- Turns with a gyro's gimbal, strikes its end buffers and trips its position sensors.
- Datum: the gimbal axis and the reducer's output face, which points up.
- It is clamped between that face and a 60 mm adapter by six M6 screws on a 42 mm circle. The adapter's 20 mm spigot passes through into the reducer.
- Buffers: 25 mm across, centred at 100 mm radius and 10 mm above the face, struck at 95° each way. Peak force 1.3 kN.
- Inductive sensors, 4 mm range, lie 2 mm below the face at 72 mm radius: one at the middle, one at 98° each way. The outer ones must trip when the gimbal reaches 90°.
- Closed, dry box.
- One needed a year.

The sensors settle the width. They sit 8° beyond the point where they must trip, so the arm's edge has to lead its centre line by 72 × sin 8° = 10 mm. The arm is therefore 20 mm wide. Steel also gives inductive sensors their full range, which aluminium would not.

It is 20 mm thick, so its middle meets the buffers' axis. It reaches 112 mm out and covers their faces almost to the edge. Where it leaves the hub, the blow gives 1.3 kN × 70 mm = 91 N m, or 91,000/(20 × 20²/6) = 68 MPa. S355 takes that with ease.

The hub is a 60 mm disc, matching the adapter. Its 20.4 mm bore clears the spigot, which is centred by the reducer instead. The arm points between two of the six 6.6 mm screw holes. The whole shape is flat, so its outline is laser-cut, from 25 mm plate. The gimbal stands on the hub, so both faces are then milled parallel, down to 20 mm. The screw holes are only a third as wide as the arm is thick, too narrow for the laser, and the bore is just 0.4 mm wider than the spigot, so all seven are drilled or bored. Last, the arm is zinc-plated.

The model, in build123d:

```python
"""Stop arm."""

from functools import cache
from math import cos, radians, sin
from build123d import *

CLEAR = {3: 3.4, 4: 4.5, 5: 5.5, 6: 6.6, 8: 9}  # ISO 273 medium holes


def polar(r, angle, centre=(0, 0)):
    return centre[0] + r * cos(radians(angle)), centre[1] + r * sin(radians(angle))


def ring_of(r, count, start=0):
    return [polar(r, start + 360 * k / count) for k in range(count)]


PILOT = 20
OUTPUT_HOLES = ring_of(21, 6)
ARM_T = 20
ARM_W = 20
ARM_L = 112


def rod(d, z0, z1, mode=Mode.ADD):
    with Locations((0, 0, (z0 + z1) / 2)):
        Cylinder(d / 2, abs(z1 - z0), mode=mode)


def bore(d, z0, z1, points=((0, 0),)):
    with Locations(*points):
        rod(d, z0, z1, Mode.SUBTRACT)


def block(x0, x1, y0, y1, z0, z1, mode=Mode.ADD, r=0):
    """A box between two corners; r rounds its upright edges."""
    with BuildSketch(Plane.XY.offset(min(z0, z1))) as plan:
        with Locations(((x0 + x1) / 2, (y0 + y1) / 2)):
            RectangleRounded(abs(x1 - x0), abs(y1 - y0), r) if r else Rectangle(abs(x1 - x0), abs(y1 - y0))
    extrude(plan.sketch, abs(z1 - z0), mode=mode)


@cache
def make_stop_arm():
    with BuildPart() as p:
        rod(60, 0, ARM_T)
        block(-ARM_W / 2, ARM_W / 2, 0, ARM_L, 0, ARM_T, r=4)
        bore(PILOT + 0.4, 0, ARM_T)
        bore(CLEAR[6], 0, ARM_T, OUTPUT_HOLES)
    return p.part


result = make_stop_arm()
```
